This panel closes the right side of a delivery robot's body against rain, sun and knocks at −10 to 40 °C; 1,000 are needed a year. From a datum on the ground midway between the wheels (x right, y forward, z up), it lies flush between a tail panel ending at y −328 and a nose panel starting at y 332, z 291 and leaning back 5.4°, both with their side at x 278, top at z 650 and a 40 mm edge radius; it ends at the lid (x 228), the deck (x 238, ahead of y 113) and a sill door (top y ±177, z 300, sides spreading 32° downward). Behind it are a frame at x 250 with keyholes at y −290, −60 and 160, z 340 and 619, floor slots at x 259.5, y ±245 (z 296 to 301, floor edge at x 266), a 16 mm camera (y 273, z 574), an 80 mm speaker (y 269, z 412) and an 80 × 8 mm lamp (y 235, z 620).

A large, curved skin with mounts on its back suits injection moulding, and ASA keeps its colour and toughness in the sun. The wall is 3.5 mm thick. The mould opens sideways, so bosses and ribs point along x and carry draft.

Six bosses take shoulder screws whose heads drop into the frame's keyholes; no fastener shows outside. Near each floor slot two ribs are drilled 2.8 mm for a screw from below, which stops the panel from being lifted off. Ribs 3.9 mm thick would hold more thread, but on a 3.5 mm skin about 2 mm is the limit, and they would leave sink marks on the outside. These are 2 mm thick at the skin, the lower one resting at z 301, and 2 mm webs join their front and rear ends into a box that keeps them stiff. At the screw the draft leaves 1.7 mm, so each rib holds a full turn of a 3.5 mm tapping screw, whose pitch is 1.3 mm. The six bosses' walls are 3 mm thick where they meet the skin and would leave marks too, so each boss stands in a recess 13 mm wide and 1 mm deep in the skin's inner face. The thickest spot there, measured as the largest circle that fits in, is then about 2.5 + 3² / (4 × 2.5) = 3.4 mm, no more than the skin itself; without the recess it would be 4.1 mm. The recesses follow the curve of the top edge, where flat ones would break through. Gaps that widen outward with the draft, from 1 to 1.5 mm at the tail and from 1.6 to 2 mm at the nose, leave room for heat.

The speaker sits behind a field of 3.6 mm holes at a pitch of 5.8 mm, inside a short round duct. The camera looks through a 16.4 mm hole, and the lamp has a close-fitting slot. The skin also has a shallow crease below its top edge and a 4 mm hole near the front of the sill.

The model, in build123d:

```python
"""Right panel."""

import math
from functools import cache
from build123d import *

HALF = 278
SILL = 291
TOP = 650
LEAN = 5.4
FRONT_R = 85
TOP_R = 40
SILL_R = 16
REAR_SEAM, FRONT_SEAM, REAR_GAP, FRONT_GAP, SEAM = -328, 332, 1, 1.5, 1
SILL_HOLE, SILL_HOLE_D = (308, 302), 4
WALL, TUCK, PANEL_DRAFT = 3.5, 11, 1
ARCH_Y, SKIRT_Y, SKIRT_Z = 226, 157, 254
DOOR_Y, DOOR_Z, DOOR_SLOPE = 177, 300, 32
MOUTH_X = 228
MOUTH_FRONT = 113
DECK_X = HALF - TOP_R
DECK_FRONT = 364
GRILLE, GRILLE_PITCH, GRILLE_ROWS, GRILLE_HOLE = (269, 412), 5.8, 11, 3.6
MARKER, MARKER_L, MARKER_H = (235, 620), 80, 8
CREASE_Y, CREASE_Z = (-156, 206), 587
THICK, THIN = 3, 2  # aluminium sheet
FLOOR_Z = 296
FLOOR_TOP = FLOOR_Z + THICK
FRAME_X = 248
DOWN = (0, 0, -1)
RIGHT = (1, 0, 0)
LEFT = (-1, 0, 0)
AHEAD = (0, 1, 0)
BACK = (0, -1, 0)
BOTH = (1, -1)
BASE = (Align.CENTER, Align.CENTER, Align.MIN)


def tan(angle):
    return math.tan(math.radians(angle))


def seat(at, way, x_dir=None):
    """A place whose z points along way: the side that a screw's head is on."""
    return Location(Plane(at, x_dir=x_dir or (AHEAD if way[0] else RIGHT), z_dir=way))


def on_right(places):
    return [p for p in places if p.position.X > 0]


def outline(plane, points):
    """A closed sketch through (u, v) corners; a third number rounds that corner."""
    with BuildSketch(plane) as s:
        Polygon(*[p[:2] for p in points], align=None)
        for u, v, r in (p for p in points if len(p) > 2):
            fillet(s.vertices().sort_by_distance((u, v, 0))[0], r)
    return s.sketch


def mirrored(points):
    """Corners of a right half, followed by those of the left."""
    return [*points, *[(-p[0], *p[1:]) for p in reversed(points)]]


def half_section(points):
    """The (r, z) outline of a round piece."""
    return outline(Plane.XZ, points)


def rounded(plane, w, h, r, at=(0, 0)):
    with BuildSketch(plane) as s, Locations(at):
        RectangleRounded(w, h, r)
    return s.sketch


def drafted(plane, sketch, height, draft, edge_r=0):
    """A prism that narrows by the draft as it rises from the plane."""
    with BuildPart() as p:
        extrude(sketch, height, taper=draft)
        if edge_r:
            fillet(p.edges().group_by(Axis.Z)[-1], edge_r)
    return p.part.moved(Location(plane))


def block(x, y, z):
    return Solid.make_box(x[1] - x[0], y[1] - y[0], z[1] - z[0], Plane((x[0], y[0], z[0])))


def screw_boss(d, start, length):
    """A cored, drafted boss for a thread-forming screw, from start under the screw's head."""
    grow = length * tan(0.6)
    with BuildPart() as p:
        revolve(half_section([(0.42 * d, -start), (d, -start), (d + grow, -start - length), (0.42 * d - grow, -start - length)]), Axis.Z)
    return p.part


def front_seam_y(z):
    return FRONT_SEAM - (z - SILL) * tan(LEAN)


SIDE_CAMERAS = [seat((i * (HALF - 12), 273, 574), (i, 0, 0)) for i in BOTH]
GRILLES = [seat((i * (HALF - 14), *GRILLE), (i, 0, 0)) for i in BOTH]
MARKERS = [seat((i * (HALF - 7), *MARKER), (i, 0, 0)) for i in BOTH]
SIDE_SCREW_Y = (-290, -60, 160)
SIDE_SCREW_Z = (340, 619)
SIDE_SCREWS = [seat((i * FRAME_X, y, z), (-i, 0, 0)) for i in BOTH for y in SIDE_SCREW_Y for z in SIDE_SCREW_Z]
LOCK_SCREWS = [seat((i * 259.5, j * 245, FLOOR_Z), DOWN) for i in BOTH for j in BOTH]
CAMERA_HOLES = [seat((i * 17, 0, -2), DOWN) for i in BOTH]
GRILLE_HOLES = [seat((i * 35.75, j * 35.75, -4), DOWN) for i in BOTH for j in BOTH]  # 80 mm fan pattern


def deck_outline(z, grow=0.0):
    return outline(Plane.XY.offset(z), mirrored([(DECK_X + grow, MOUTH_FRONT - grow, 14 + grow), (DECK_X + grow, DECK_FRONT + grow, FRONT_R - TOP_R + grow)]))


@cache
def flank(inset):
    """The solid form of the right side with its skirt between the wheels."""
    with BuildSketch(Plane.YZ.offset(MOUTH_X - inset)) as side_view:
        add(outline(Plane.XY, mirrored([(SKIRT_Y, SKIRT_Z, 40), (ARCH_Y, SILL, 40), (350, SILL), (350, TOP + 20)])))
        if inset:
            offset(amount=-inset)
    with BuildPart() as p:
        extrude(side_view.sketch, HALF - MOUTH_X)
        fillet([e for e in p.edges().group_by(Axis.X)[-1] if e.center().Z < SILL + 10], SILL_R - inset)
        top = TOP - inset
        corners = [(DECK_X - 20, 200), (HALF + 5, 200), (HALF + 5, top - TOP_R - 5), (HALF - inset, top - TOP_R - 5), (HALF - inset, top - (TOP_R - inset) * tan(PANEL_DRAFT), TOP_R - inset), (DECK_X - 20, top + 20 * tan(PANEL_DRAFT))]
        extrude(outline(Plane.XZ, corners), 400, both=True, mode=Mode.INTERSECT)
    return p.part


@cache
def side_skin():
    with BuildPart() as p:
        add(flank(0))
        stations = ((CREASE_Y[0], -0.1), (CREASE_Y[0] + 130, 1), (CREASE_Y[1] - 70, 1), (CREASE_Y[1], -0.1))
        loft([outline(Plane.XZ.offset(-y), [(HALF - deep, CREASE_Z), (HALF - deep + 2, CREASE_Z - 10), (HALF - deep + 2, CREASE_Z + 0.6)]) for y, deep in stations], ruled=True, mode=Mode.SUBTRACT)
    return p.part


def boss_recess(screw):
    """Lets a side screw's boss 1 mm into the skin's inner face, against sink marks; it follows the skin's curve."""
    with BuildPart() as p:
        add(flank(WALL - 1))
        with Locations(seat((HALF, screw.position.Y, screw.position.Z), LEFT)):
            Cone(6.4, 6.5, 10, align=BASE, mode=Mode.INTERSECT)
    return p.part


def door_outline(grow):
    return outline(Plane.XY, mirrored([(DOOR_Y + grow + 60 * tan(DOOR_SLOPE), DOOR_Z - 60), (DOOR_Y + grow * 0.6, DOOR_Z + grow, 10 + grow)]))


@cache
def side_moulding():
    sole = FLOOR_TOP + THIN
    grille = [(GRILLE[0] + i * GRILLE_PITCH, GRILLE[1] + j * GRILLE_PITCH) for n in [GRILLE_ROWS // 2] for i in range(-n, n + 1) for j in range(-n, n + 1) if abs(i * j) < n * n]
    with BuildPart() as duct:  # from the grille to the speaker
        revolve(half_section([(39.5, 0), (41.3, 0), (41.5, 12), (39.3, 12)]), Axis.Z)
    with BuildPart() as lock_box:  # two ribs for a lock screw, joined by webs; 2 mm thick at the skin
        add(drafted(Plane.XY, rounded(Plane.XY, 18, 10.2, 1), 24, 0.6))
        add(drafted(Plane((0, 0, 25), x_dir=RIGHT, z_dir=DOWN), rounded(Plane.XY, 14.4, 6.6, 1), 26, 0.6), mode=Mode.SUBTRACT)
    with BuildPart() as room:  # the hollow inside, less bosses, duct and ribs
        add(flank(WALL))
        for screw in on_right(SIDE_SCREWS):
            add(boss_recess(screw))
        with Locations(*on_right(SIDE_SCREWS)):
            add(screw_boss(4.2, THIN, 27), mode=Mode.SUBTRACT)
        with Locations(*[SIDE_CAMERAS[0] * h for h in CAMERA_HOLES]):
            add(screw_boss(2.9, 2, 10), mode=Mode.SUBTRACT)
        with Locations(*[GRILLES[0] * h for h in GRILLE_HOLES]):
            add(screw_boss(2.9, 4, 12), mode=Mode.SUBTRACT)
        with Locations(GRILLES[0]):
            add(duct.part, mode=Mode.SUBTRACT)
        with Locations(*[seat((HALF, lock.position.Y, sole + 5), LEFT) for lock in on_right(LOCK_SCREWS)]):
            add(lock_box.part, mode=Mode.SUBTRACT)
    with BuildPart() as p:
        add(side_skin())
        add(room.part, mode=Mode.SUBTRACT)
        front = [(front_seam_y(z) - FRONT_GAP, z) for z in (200, 700)]
        add(drafted(Plane.YZ.offset(MOUTH_X - 1), outline(Plane.XY, [*front, (REAR_SEAM + REAR_GAP, 700), (REAR_SEAM + REAR_GAP, 200)]), 60, 0.6), mode=Mode.INTERSECT)
        add(block((200, HALF - TUCK), (-400, 400), (200, FLOOR_TOP)), mode=Mode.SUBTRACT)
        add(drafted(Plane((HALF + 1, 0, 0), x_dir=BACK, z_dir=LEFT), door_outline(SEAM), 20, 1), mode=Mode.SUBTRACT)
        extrude(deck_outline(TOP - 10, 0.7), 15, mode=Mode.SUBTRACT)
        add(drafted(Plane(MARKERS[0]).offset(-2), rounded(Plane.XY, MARKER_L + 0.15, MARKER_H + 0.15, 3.1), 12, 1), mode=Mode.SUBTRACT)
        with Locations(SIDE_CAMERAS[0]):
            Hole(8.2, 15)
        with Locations(seat((HALF, *SILL_HOLE), LEFT)):
            Cone(SILL_HOLE_D / 2, SILL_HOLE_D / 2 + 0.2, TUCK, align=BASE, mode=Mode.SUBTRACT)
        with BuildSketch(Plane.YZ.offset(HALF - WALL - 1)), Locations(*grille):
            Circle(GRILLE_HOLE / 2)
        extrude(amount=WALL + 2, mode=Mode.SUBTRACT)
    return p.part


@cache
def make_right_panel():
    with BuildPart() as p:
        add(side_moulding())
        with Locations(*on_right(LOCK_SCREWS)):
            Hole(1.4, 19)
    return p.part


result = make_right_panel()
```
